Design the rim for the wheels of a school robot car. It carries a foam-filled rubber tyre and is driven from its middle. Datum: the wheel's mid-plane and axis, outward positive.

- Drive: a 12 mm hexagon bar comes from the inner side and ends at +5.7 mm. An M4 screw in its end holds the wheel; the head is 7 mm across and 4 mm high.
- Tyre: two beads, 52.2 mm inside diameter when free, each filling 10 to 12 mm from the mid-plane. Outside them the tyre's sidewalls end at 60 mm diameter. The beads are glued.
- Foam ring between the beads: 56 mm bore, 20 mm wide.
- Nothing may stand out past the tyre's sides, at ±15.6 mm.
- Load 14.3 N, side force 11.4 N at 43 mm radius, stall torque 0.93 N m.
- Dry floors and grass.
- Annual need: 12,000.

Tyre seat, web and drive socket can be one moulding, and 12,000 a year carries the mould. ABS is stiff enough, takes glue and can be lacquered.

The beads sit in grooves of 53 mm diameter, so they are stretched by 0.8 mm and grip before the glue sets. Flanges of 60 mm hold them outside, and 56 mm lands hold them inside and carry the foam. The grooves are undercuts, so two slides form them.

The hexagon socket is 6 mm deep and 12.2 mm across flats at its floor. At stall, 930 / (6 × 3) = 52 N acts near the edge of each flat. Less the lead-in and 1 mm for a chamfer on the bar, 4.6 mm of depth bears. On a band 1 mm wide that is about 11 MPa, low for ABS.

A 2 mm floor takes the screw, whose head ends at 11.7 mm, inside the 14.5 mm rim edge. A dished web joins the hub to a 1.5 mm barrel. Five ribs, 0.95 mm thick at the top, brace the hub.

The part in CadQuery (millimetres):

```python
"""Rim. Deep dish with a ribbed hub; a 12 mm hexagon socket opens to the inner side."""

from math import cos, radians, tan
import cadquery as cq

TRACK = 201
MOTOR_FACE_X = 72
HEX_AF, COUPLER_L, COUPLER_Z = 12, 30, 4.2
LEAD_IN = 0.4
WHEEL_Z = TRACK / 2 - MOTOR_FACE_X
RIM_R, RIM_HALF, BARREL_R, BORE_R = 30, 14.5, 26.5, 25
FLANGE_Z, BEAD_W, LAND_R, LAND_W = 12, 2, 28, 1.2  # bead grooves and the lands beside them
GROOVE_DRAFT, HEX_DRAFT = 2, 0.6
SOCKET_FLOOR = COUPLER_Z + COUPLER_L - WHEEL_Z
HUB_FLOOR_T, HEX_DEPTH, HEX_PLAY, HUB_R, WHEEL_HOLE_D = 2, 6, 0.2, 8.6, 4.3
SCREW_SEAT = SOCKET_FLOOR + HUB_FLOOR_T
HUB_FACE = [(4.6, SCREW_SEAT), (5.2, 9), (6, 9), (6.3, 7.6), (8.5, 6), (8.7, 3.2), (10, 3.2), (12, 7.5), (12.6, 7.5)]
DISH = [(20, 3.8), (23.1, 8), (BORE_R, 13)]
RIM_LIP = [(28.2, 13.3), (28.5, RIM_HALF)]
DISH_BACK = [(24.8, 6.4), (23.8, 6.4), (20.4, 2), (13.6, 5.4), (12.6, 5.4), (10.9, 1.7), (8.7, 1.7)]
WELL_R, BLEND_R = 1.5, 0.4
RIBS, RIB_W, RIB_DRAFT, RIB_TOP, RIB_FOOT, RIB_FROM, RIB_TO = 5, 0.95, 1, 7.3, 3, 5.8, 12.2


def rim_seat():
    """The rim's outside from the outer flange to the inner one: two bead grooves and three lands."""
    bead_z = FLANGE_Z - BEAD_W
    flange, land = ((r - BARREL_R) * tan(radians(GROOVE_DRAFT)) for r in (RIM_R, LAND_R))
    half = [(RIM_R, RIM_HALF), (RIM_R, FLANGE_Z + flange), (BARREL_R, FLANGE_Z), (BARREL_R, bead_z),
            (LAND_R, bead_z - land), (LAND_R, bead_z - LAND_W + land), (BARREL_R, bead_z - LAND_W),
            (BARREL_R, LAND_W / 2), (LAND_R, LAND_W / 2 - land)]
    return half + [(r, -z) for r, z in reversed(half)]


def blend(sketch, points, radius):
    """Rounds the corners of the sketch at these points."""
    return (
        sketch.reset()
        .vertices()
        .filter(lambda v: any((v.Center() - cq.Vector(*p)).Length < 0.001 for p in points))
        .fillet(radius)
        .reset()
    )


def rim_hollow():
    """What is open on the rim's inner side: the room behind the dish, and the hexagon socket with its lead-in."""
    hub_end = SOCKET_FLOOR - HEX_DEPTH
    outline = [(0, -RIM_HALF), (BORE_R, -RIM_HALF), *DISH_BACK, (HUB_R, hub_end), (0, hub_end)]
    room = blend(cq.Sketch().polygon(outline + outline[:1]), DISH_BACK, BLEND_R)
    across = HEX_AF + HEX_PLAY
    to_corners = 1 / cos(radians(30))
    socket = (
        cq.Workplane(cq.Plane(origin=(0, 0, hub_end), xDir=(0, 1, 0), normal=(0, 0, 1)))
        .polygon(6, (across + 2 * LEAD_IN) * to_corners)
        .workplane(offset=LEAD_IN)
        .polygon(6, (across + 2 * HEX_DEPTH * tan(radians(HEX_DRAFT))) * to_corners)
        .workplane(offset=HEX_DEPTH - LEAD_IN)
        .polygon(6, across * to_corners)
        .loft(ruled=True)
    )
    return cq.Workplane("XZ").placeSketch(room).revolve(360, (0, 0, 0), (0, 1, 0)).union(socket)


rib_root = RIB_W / 2 + (RIB_TOP - RIB_FOOT) * tan(radians(RIB_DRAFT))
hollow = rim_hollow()

outline = (
    cq.Workplane("XY")
    .polyline([DISH[-1], *RIM_LIP, *rim_seat(), (0, -RIM_HALF), (0, SCREW_SEAT), *HUB_FACE, DISH[0]])
    .threePointArc(DISH[1], DISH[2])
    .close()
)
section = cq.Sketch().face(outline.val())
section = blend(section, [DISH[0], DISH[-1]], WELL_R)
section = blend(section, RIM_LIP + HUB_FACE + [p for p in rim_seat() if p[0] == BARREL_R], BLEND_R)
rim = cq.Workplane("XZ").placeSketch(section).revolve(360, (0, 0, 0), (0, 1, 0))

rib = (
    cq.Workplane("YZ", origin=(RIB_FROM, 0, 0))
    .polyline([(-rib_root, RIB_FOOT), (rib_root, RIB_FOOT), (RIB_W / 2, RIB_TOP), (-RIB_W / 2, RIB_TOP)])
    .close()
    .extrude(RIB_TO - RIB_FROM)
)
for k in range(RIBS):
    rim = rim.union(rib.rotate((0, 0, 0), (0, 0, 1), (k + 0.5) * 360 / RIBS))

result = (
    rim.cut(hollow)
    .faces(">Z")
    .workplane(origin=(0, 0, 0))
    .hole(WHEEL_HOLE_D)
)
```
